A robot's base is closed at the top by this plate, from which the robot can also hang: 150 kg, 30 kg of load and over 600 N m of tilt. Datum: swivel axis, y to the rear, heights from the plate's underside.

- A 180 mm column turns and rises through it and may stray 1.4 mm. Air is drawn in round it.
- Below, tapped M8: posts at ±167.5, -110 and 185; wall at ±30 and ±85, 179. The wall has 8 mm dowels at ±57, 179, 18 proud; their spacing strays by 0.05.
- Customer's deck, under the rim: M12 at ±175, -147 and ±193, 110; 10 mm dowels at ±155, -147, one of them flattened.
- Rails and blocks, 46 wide at x ±70, y 129 to 165, rise to 12.
- Buffers, M8 studs 10 long, at ±70, 110: 10 kN together.
- Arms sweep over it at 29, and at 21 when a hard landing presses the lift's lower buffers in by 8.
- Rear covers end at y 196.5.
- 120 a year.

Nothing may stand up into the arms' sweep, so every screw head is sunk. An M12 head needs 13 mm, and the pockets over the rails are 13 mm deep too. A 20 mm plate leaves 7 mm at both, and its top stays 9 mm below the arms, but only 1 mm when the lower buffers are pressed in.

The column's opening is 186 mm: 3 mm a side, against 1.4 of stray.

Over the wall's dowels, two round holes could jam when the spacing strays. The right one is therefore a plain 8 mm hole, and the left a slot 8.06 wide and 10.06 long that points at it. Hole, slot and opening are finished in one set-up, so the opening sits true to the wall.

6061 plate is milled from both sides and anodised. Beside the opening, where it is weakest, the buffers' 10 kN bends it with about 390 N m / 17,300 mm³ = 23 MPa. The rim reaches x ±205, 2 mm past the rear M12 counterbores.

The model, in FreeCAD:

```python
"""Top flange."""

import FreeCAD as App
import Part
from FreeCAD import Vector

FRAME_X, FRAME_FRONT, FRAME_BACK = 180, -120, 195  # the faces that the covers lie on
FLANGE_T = 20
FLANGE_X, FLANGE_FRONT, FLANGE_CORNER, FLANGE_REAR_CORNER = 205, -172, 25, 70
FLANGE_MOUNTS, MOUNT_SUNK = [(175, -147), (193, 110)], 13  # for M12, on each side; sunk, since the swivel plate sweeps over them
FLANGE_DOWEL = (155, -147)
COVER_T = 1.5
POST_W = 25
POST_D = 20
WALL_T = 32
WALL_ENDS = [-85, -30, 30, 85]  # M8 in both ends
WALL_DOWEL_X = 57
WALL_DOWEL_D = 8
RAIL_X = 70
RAIL_SEAT = 2
BLOCK_H = 36
BLOCK_POCKET = 13
HIGH_BUFFER = (70, 110)
COLUMN_D = 180
COLUMN_GAP = 3  # a side, in the flange; the rated load at full reach takes 0.9 of it, and errors of building 0.5
LEAD_IN = 0.5
DOWEL_SLOT_PLAY = 0.06
DOWEL_SLOT_TRAVEL = 2
THREAD_PITCH = {3: 0.5, 4: 0.7, 5: 0.8, 6: 1, 8: 1.25, 12: 1.75}
CLEARANCE = {3: 3.4, 4: 4.5, 5: 5.5, 6: 6.6, 8: 9, 12: 13.5}
COUNTERBORE = {4: 8, 5: 9.5, 6: 11, 8: 14, 12: 20}


def both_sides(points):
    """The points and their mirror images about x = 0."""
    return [(side * x, y) for side in (1, -1) for x, y in points if x or side > 0]


def dowel_slot(pair, d):
    """The first dowel's hole places a piece. The second dowel stands in this slot, which points at the first along x, and only keeps the piece from turning."""
    x, y = pair[1]
    r, half = (d + DOWEL_SLOT_PLAY) / 2, DOWEL_SLOT_TRAVEL / 2
    a, b = Vector(x - half, y - r, 0), Vector(x + half, y - r, 0)
    c, e = Vector(x + half, y + r, 0), Vector(x - half, y + r, 0)
    wire = Part.Wire([
        Part.LineSegment(a, b).toShape(),
        Part.Arc(b, Vector(x + half + r, y, 0), c).toShape(),
        Part.LineSegment(c, e).toShape(),
        Part.Arc(e, Vector(x - half - r, y, 0), a).toShape(),
    ])
    return Part.Face(wire).extrude(Vector(0, 0, FLANGE_T))


def seat(d, mouth, floor):
    """A bored seat from its mouth down to its floor, with a lead-in."""
    profile = [(0, floor), (d / 2, floor), (d / 2, mouth - LEAD_IN), (d / 2 + LEAD_IN, mouth), (0, mouth)]
    wire = Part.makePolygon([Vector(r, 0, z) for r, z in profile + profile[:1]])
    return Part.Face(wire).revolve(Vector(0, 0, 0), Vector(0, 0, 1), 360)


def drilled(points, d, z0, z1):
    return [Part.makeCylinder(d / 2, z1 - z0, Vector(x, y, z0)) for x, y in points]


def tapped(points, m, depth):
    """Blind threaded holes from beneath."""
    pitch = THREAD_PITCH[m]
    return drilled(points, m, 0, depth) + drilled(points, m - pitch, 0, depth + 3 * pitch)


def cleared(points, m, sunk):
    """Clearance holes, counterbored from the top for the heads."""
    return drilled(points, CLEARANCE[m], 0, FLANGE_T) + drilled(points, COUNTERBORE[m], FLANGE_T - sunk, FLANGE_T)


POST_X = FRAME_X - POST_W / 2
POSTS = both_sides([(POST_X, FRAME_FRONT + POST_D / 2), (POST_X, FRAME_BACK - POST_D / 2)])
WALL_FRONT = FRAME_BACK - WALL_T
WALL_POINTS = [(x, FRAME_BACK - WALL_T / 2) for x in WALL_ENDS]
WALL_DOWELS = both_sides([(WALL_DOWEL_X, FRAME_BACK - WALL_T / 2)])
RAIL_Y = WALL_FRONT + RAIL_SEAT
BOX_BACK = RAIL_Y - BLOCK_H


def flange_outline():
    back, front_x = FRAME_BACK + COVER_T, FLANGE_X - FLANGE_CORNER
    right = [(front_x, FLANGE_FRONT), (FLANGE_X, FLANGE_FRONT + FLANGE_CORNER), (FLANGE_X, back - FLANGE_REAR_CORNER), (FRAME_X + COVER_T, back)]
    corners = right + [(-x, y) for x, y in reversed(right)]
    return Part.Face(Part.makePolygon([Vector(x, y, 0) for x, y in corners + corners[:1]]))


def block_pockets():
    """Room over the rails, into which the upper blocks run while the buffers give."""
    pockets = []
    for x in (-RAIL_X, RAIL_X):
        y0, y1 = BOX_BACK - 3, RAIL_Y + 4
        box = Part.makeBox(52, y1 - y0, BLOCK_POCKET, Vector(x - 26, y0, 0))
        upright = [e for e in box.Edges if e.BoundBox.ZLength > BLOCK_POCKET / 2]
        pockets.append(box.makeFillet(6.5, upright))
    return pockets


flange = flange_outline().extrude(Vector(0, 0, FLANGE_T))
cuts = [seat(COLUMN_D + 2 * COLUMN_GAP, FLANGE_T, 0)]
cuts += cleared(POSTS + WALL_POINTS, 8, sunk=9)
cuts += cleared(both_sides(FLANGE_MOUNTS), 12, sunk=MOUNT_SUNK)
cuts += drilled(both_sides([FLANGE_DOWEL]), 10, 0, FLANGE_T)  # for the machine's 10 mm dowels
cuts += drilled(WALL_DOWELS[:1], WALL_DOWEL_D, 0, FLANGE_T)
cuts.append(dowel_slot(WALL_DOWELS, WALL_DOWEL_D))
cuts += tapped(both_sides([HIGH_BUFFER]), 8, 12)
cuts += block_pockets()
for tool in cuts:
    flange = flange.cut(tool)

result = flange.removeSplitter()
Part.show(result)
```
